When the dust bin slides home, its air outlet has to seal against a port in the robot's wall. Datum is the port's centre, on the wall.

The port is 76 mm wide and 8 mm high, with 1 mm corners. With the bin latched its front stands 3.0 mm from the wall. The bin touches along a lower edge from 7.7 to 6.1 mm below centre, an upper edge from 5.7 to 7.5 mm above, and plain faces beside the port. Suction is 1300 Pa.

The joint is opened and closed every few days for years, straight on, without sliding. The latch also holds another port's seal, so this one may push the bin back with no more than 6 N. The seal stays on the wall when the bin comes out. One per robot, 60,000 a year.

Six newtons over a seal more than 80 mm long calls for very soft foam and little contact area. I use soft sponge that needs about 15 kPa, die-cut from sheet and glued to the wall.

It is 4 mm thick in a 3.0 mm gap, so it is squeezed by a quarter. That takes up moulding tolerance and still lets it recover.

The frame is 83 × 15 mm outside and 76.4 × 8.4 mm inside, a band 3.3 mm wide that stays 0.2 mm clear of the air stream. The bin's edges cover only part of it: 83 × 1.4 below, 83 × 1.8 above and 2 × 3.3 × 11.8 at the sides, 343 mm² together. At 15 kPa that is 5.1 N, inside the limit.

The model, in build123d:

```python
"""Outlet gasket. y is the height above the floor, so the port's centre lies at x = 0, y = 61.5.
z runs through the foam: the bin presses on z = 0, and z = 4 is glued to the wall."""

from build123d import *

DRAFT = 0.6
OUTLET_PORT = (38.0, 57.5, 65.5)
OUTLET_GASKET_T = 4.0
PORT_GASKET_W = 3.3
ARC = "arc"


def outline(*corners):
    """A closed outline. (x, y, r) rounds a corner; (x, y, ARC) lies on an arc between its neighbours."""
    with BuildSketch() as sketch:
        with BuildLine():
            for a, b, c in zip(corners, corners[1:] + corners[:1], corners[2:] + corners[:2]):
                if ARC in b:
                    ThreePointArc(a[:2], b[:2], c[:2])
                elif ARC not in a:
                    Line(a[:2], b[:2])
        make_face()
        for x, y, r in (c for c in corners if len(c) == 3 and ARC not in c and c[2]):
            fillet(sketch.vertices().sort_by_distance((x, y, 0))[0], r)
    return sketch.sketch


def rect(x0, x1, y0, y1, r=0):
    return outline((x0, y0, r), (x1, y0, r), (x1, y1, r), (x0, y1, r))


def drafted(sketch, z0, z1, taper=DRAFT, on=Plane.XY):
    """The sketch at z0 drawn out to z1, its sides leaning in by taper degrees."""
    neutral = Plane((0, 0, z0), z_dir=(0, 0, z1 - z0))
    solids = []
    for face in sketch.faces():
        solid = Solid.extrude(face.moved(Pos(0, 0, z0)), (0, 0, z1 - z0))
        if taper:
            solid = solid.draft([f for f in solid.faces() if f.bounding_box().size.Z > 0.01], neutral, taper)
        solids.append(solid.moved(on.location))
    return solids


def pad(sketch, z0, z1, taper=DRAFT, on=Plane.XY, mode=Mode.ADD):
    add(drafted(sketch, z0, z1, taper, on), mode=mode)


def port(size, grow=0.0):
    half, z0, z1 = size
    return rect(-half - grow, half + grow, z0 - grow, z1 + grow, 1 + grow)


with BuildPart() as part:
    pad(port(OUTLET_PORT, PORT_GASKET_W + 0.2) - port(OUTLET_PORT, 0.2), 0, OUTLET_GASKET_T, 0)

result = part.part
```
